This beam spans two columns and carries the rails of a travelling robot arm on its front face. Datum: mid-length, centre of the front face.

- Two steel strips, 25.4 mm thick and 3,120 mm long, are welded to the front: one 152.4 mm high, centred 164 mm above the datum; one 101.6 mm high, centred 190 mm below.
- Rail screws, M14, 26 a row at 120 mm pitch, lie 190 mm above and below. They are tapped through the strips after welding.
- The rails' seats are moulded on the strips in epoxy, 6 mm thick on average. They take up 3.5 mm of bow, twist and crown either way.
- End plates are welded on, inner faces 3,230 mm apart. Six M16 holes through each open into the beam.
- A cable tray's steel angle, 1,200 mm long and 76 mm wide, is welded to the back.
- Carriage, arm and load: 700 kg anywhere along the beam.
- Twisting moment: 13 kN m in work, 27 kN m in an overrun.
- At mid-span, sag under 0.1 mm and twist under 0.3 mrad at 13 kN m.
- Coolant mist. 150 a year. Our mill cannot take this length.

Twist decides the section, so it has to be closed. I take S355 rectangular hollow section, 558.8 × 304.8 × 9.5 mm, sawn to 3,230 mm.

Its torsion constant is 4A²t/s = 5.9 × 10⁸ mm⁴. With both ends held and the section kept square, 13 kN m at mid-span turns it 0.22 mrad. The overrun's 27 kN m gives only 9 MPa of shear. Standing on edge, it sags 0.03 mm under 700 kg.

The rails load the front wall alone, though, so an empty tube racks, and that turns its front by about another 1 mrad: it misses the 0.3 mrad about fourfold. Five diaphragms of 10 mm S355 therefore keep the section square, one at mid-length and the others at 480 mm pitch, each midway between two rail screws. They are cut to the tube's measured inside, slid in from its ends and slot-welded to all four walls; the welds are ground flush before strips and tray go on. Their corners are cut off by 30 mm to let air through. Racking then adds less than 0.05 mrad, so the front turns by less than 0.27 mrad in all.

The corners have a 19 mm radius, which leaves 520 mm of flat front. The two strips span 481 mm, so both lie on the flat.

Nothing is milled. Besides the diaphragms and their slots, which are plasma-cut and welded full, the only features are the two rows of M14 holes through the front wall. They are tapped in one pass with the strips, so the tap runs out into the hollow. They come too late to vent the tube while its ends are welded on; the holes in the end plates do that.

The part in CadQuery (millimetres):

```python
"""Beam. x points down, y along the beam and z out of its front face; the brief's datum lies at (0, 800, -142)."""

import cadquery as cq

BEAM_FROM, BEAM_TO = -815, 2415  # the beam's ends
BEAM_HEIGHT, BEAM_DEPTH, BEAM_WALL, BEAM_CORNER = 558.8, 304.8, 9.525, 19.05
DIAPHRAGMS, DIAPHRAGM_THICK, DIAPHRAGM_PITCH, DIAPHRAGM_CORNER = 5, 10, 480, 30  # they keep the tube square, and stand midway between rail screws; the last is cut off for air
RAIL_X = 190
RAIL_PITCH = 120
RAIL_HOLES = 26
RAIL_THREAD = 14
GUIDE_HEIGHT = 70
STRIP_BED = 6
CARRIAGE_BED = 3
STRIP_THICK = 25.4
CARRIAGE_SHEET = 25.4
DECK_THICK = 9.2
BEAM_LENGTH = BEAM_TO - BEAM_FROM
BEAM_MIDDLE = (BEAM_FROM + BEAM_TO) / 2
DECK = DECK_THICK + CARRIAGE_BED
CARRIAGE_BACK = DECK + CARRIAGE_SHEET
BLOCK_Z = -CARRIAGE_BACK - CARRIAGE_BED
RAIL_Z = BLOCK_Z - GUIDE_HEIGHT
STRIP_FACE = RAIL_Z - STRIP_BED
BEAM_FACE = STRIP_FACE - STRIP_THICK
CENTRE = (0, BEAM_MIDDLE, BEAM_FACE - BEAM_DEPTH / 2)

inner_height, inner_depth = BEAM_HEIGHT - 2 * BEAM_WALL, BEAM_DEPTH - 2 * BEAM_WALL

bore = (
    cq.Workplane(origin=CENTRE)
    .box(inner_height, BEAM_LENGTH, inner_depth)
    .edges("|Y")
    .fillet(BEAM_CORNER - BEAM_WALL)
)
beam = (
    cq.Workplane(origin=CENTRE)
    .box(BEAM_HEIGHT, BEAM_LENGTH, BEAM_DEPTH)
    .edges("|Y")
    .fillet(BEAM_CORNER)
    .cut(bore)
)

# drawn as welded in, their slots filled flush
diaphragm = (
    cq.Workplane(origin=CENTRE)
    .box(inner_height, DIAPHRAGM_THICK, inner_depth)
    .edges("|Y")
    .chamfer(DIAPHRAGM_CORNER)
)
for k in range(DIAPHRAGMS):
    beam = beam.union(diaphragm.translate((0, DIAPHRAGM_PITCH * (k - (DIAPHRAGMS - 1) / 2), 0)))

# tapped with the strips after welding
holes = (
    cq.Workplane("XY", origin=(0, BEAM_MIDDLE, BEAM_FACE))
    .rarray(2 * RAIL_X, RAIL_PITCH, 2, RAIL_HOLES)
    .circle(RAIL_THREAD / 2)
    .extrude(-BEAM_WALL)
)

result = beam.cut(holes)
```
